A flat seal lies between the rear shield of a small motor and the cover over its encoder. Datum: the motor's axis; x right, y up.

- The gap between the two faces is held at 1.15 mm by metal stops.
- Outside edge, set by the shield: 79 mm across, flats 45 wide, barrel 74 at the casting's foot; draft brings the sealing face in by 0.2 mm a side. At (−19, 35) and its quarter turns the face is cut away for screw heads, beyond x = −15.1 and y = 31.1.
- Inside edge, set by the cover: 66 mm round, with a bay behind each flat, from x = −12.5 to 15.3 and out to y = 36.2.
- A ring on the shield, 65.6 mm across, stands inside the seal.
- M3 screws pass at (19, 35) and its quarter turns.
- Oily dust and water spray, IP65. The cover is opened for service.
- 20,000 a year.

With the outline set by two metal faces, what remains is the rubber and its thickness. Nitrile stands oily dust. Sheet of 1.5 mm in a 1.15 mm gap is squeezed by 0.35 mm, or 23 %. Sheet that is 0.15 mm thin still keeps 0.2 mm of squeeze.

A steel-rule die cuts outline and holes in one stroke. An O-ring would need a groove, and there is little room for one: the land between a bay and its screw hole is only about 2 mm wide.

The outer edge is cut 0.2 mm inside the 79 mm section, which makes it flush with the shield's drafted face; at the cut-aways for the screw heads it overhangs by 0.1 mm. The rubber's bulge therefore stands out of the joint, where it is seen but does the seal no harm. The inner edge drops over the shield's ring, which holds the gasket in place while the cover goes on. The screw holes are 3.4 mm.

The part in FreeCAD (millimetres):

```python
"""Cover gasket."""

from math import sqrt

import FreeCAD as App
import Part
from FreeCAD import Vector

BODY_HALF, LOBE_HALF, BARREL_R = 39.5, 22.5, 37  # the cross-shaped section of the body
LOBE_R, ROOT_R = 2.5, 3
GASKET_T = 1.5
GASKET_INSET = 0.2
SCREW_NEAR, SCREW_FAR = 19, 35  # frame and cover screws stand in two opposed pinwheels
NOTCH_R = 3.8
CAST_R = 1.5
M3_CLEAR = 3.4
COVER_ROOM_R = 33
COVER_BAY_HALF = 36.2
COVER_BAY = (-12.5, 15.3)


def pinwheel(x, y):
    return [(x, y), (-y, x), (-x, -y), (y, -x)]


COVER_SCREWS = pinwheel(SCREW_NEAR, SCREW_FAR)


def quarter_turns(shape):
    return [shape.rotated(Vector(0, 0, 0), Vector(0, 0, 1), angle) for angle in (0, 90, 180, 270)]


def fillet_corners(shape, points, radius):
    """Rounds the upright edges that stand at the given points."""
    edges = []
    for e in shape.Edges:
        c = e.CenterOfMass
        if abs(c.z - GASKET_T / 2) < 0.01 and any(abs(c.x - x) + abs(c.y - y) < 0.01 for x, y in points):
            edges.append(e)
    return shape.makeFillet(radius, edges)


def cross_body(inset=0.0):
    """The body's section, without the frame screws' lobes."""
    half, lobe, barrel = BODY_HALF - inset, LOBE_HALF - inset, BARREL_R - inset
    root, notch_side, notch_floor = sqrt(barrel**2 - lobe**2), SCREW_NEAR - NOTCH_R, SCREW_FAR - NOTCH_R

    arm = Part.makeBox(notch_side + lobe, half, GASKET_T, Vector(-notch_side, 0, 0))
    body = Part.makeCylinder(barrel, GASKET_T).multiFuse(quarter_turns(arm)).removeSplitter()

    # room for the washers, cut into the barrel
    x, y = -notch_side - 16, notch_floor
    notch = Part.makeBox(16, 16, GASKET_T, Vector(x, y, 0))
    notch = fillet_corners(notch, [(x, y), (x + 16, y), (x + 16, y + 16), (x, y + 16)], NOTCH_R)
    for n in quarter_turns(notch):
        body = body.cut(n)
    body = body.removeSplitter()

    body = fillet_corners(body, pinwheel(-sqrt(barrel**2 - notch_floor**2), notch_floor), CAST_R)
    body = fillet_corners(body, pinwheel(-notch_side, half), 2)
    body = fillet_corners(body, pinwheel(lobe, half), LOBE_R - inset)
    return fillet_corners(body, pinwheel(lobe, root), ROOT_R + inset)


def cover_room():
    """The cover's inside: round, with a bay behind each flat."""
    bay = Part.makeBox(COVER_BAY[1] - COVER_BAY[0], COVER_BAY_HALF, GASKET_T, Vector(COVER_BAY[0], 0, 0))
    room = Part.makeCylinder(COVER_ROOM_R, GASKET_T).multiFuse(quarter_turns(bay)).removeSplitter()
    room = fillet_corners(room, [p for x in COVER_BAY for p in pinwheel(x, COVER_BAY_HALF)], 2.5)
    return fillet_corners(room, [p for x in COVER_BAY for p in pinwheel(x, sqrt(COVER_ROOM_R**2 - x**2))], 1.5)


gasket = cross_body(GASKET_INSET).cut(cover_room())
for x, y in COVER_SCREWS:
    gasket = gasket.cut(Part.makeCylinder(M3_CLEAR / 2, GASKET_T, Vector(x, y, 0)))

result = gasket
Part.show(result)
```
